- Stiffens a cloth-covered panel on the inside of a ring tray's long wall. The panel hides cuts in the wall's cloth and gives a row of padded rolls a smooth face to press on.
- Datum: tray floor z = 0, mid-length x = 0, face of the wall's cloth y = 0.
- The covered panel fills the space from y = 0 to 2 mm, z = 0 to 25 mm, and x = -107.5 to 107.5 mm, between the covered end walls.
- The cover is 0.5 mm cloth, folded round the top and bottom edges and running past the ends.
- The rolls press with about 7 N in all, over 190 mm of length, between z = 2 and 11 mm. The wall stands behind the whole panel.
- Dry indoor use.
- Two per tray: 60,000 a year.

With cloth on the front and its turn-ins on the back, 1 mm of the 2 mm is left for the board. That is a stock thickness of greyboard. The wall behind takes the push, 7 N over 190 x 9 mm or about 4 kPa, so the board only has to bridge the 15 mm between the turn-ins, stay flat and give the cloth a straight edge to fold over.

It is a plain rectangle of 214 x 23.5 mm from a steel-rule die. The length is 0.5 mm short at each end, where the cloth runs on and crushes to fit between the end walls. Top and bottom stay 0.75 mm inside the covered edges: 0.5 mm for the cloth and 0.25 mm for the round of the fold.

The part in CadQuery (millimetres):

```python
"""Long liner: the bare board, drawn lying flat, with X along the wall, Y up it and Z out from it into the tray.
The origin is the middle of the board's back, which in the tray is at x = 0, y = 0.5, z = 12.5 from the datum."""

import cadquery as cq

LENGTH = 225
HEIGHT = 31
VELVET = 0.5
WALL = 4
BASE = 2
UNDERSIDE = 0.5
SHELL_Z = UNDERSIDE + VELVET
FLOOR_Z = SHELL_Z + BASE
RIM = WALL + 2 * VELVET
BOARD = 1
BOARD_INSET = 0.75  # from the edge of the sleeve
CARD_PLAY = 1  # a board is shorter than its place; the velvet beyond its ends crushes to fit
LINER_DROP = 3  # under the rim
LINER_H = HEIGHT - LINER_DROP - FLOOR_Z
LONG_LINER_L = LENGTH - 2 * RIM
length = LONG_LINER_L - CARD_PLAY
width = LINER_H - 2 * BOARD_INSET
thickness = BOARD

result = cq.Workplane("XY").rect(length, width).extrude(thickness)
```
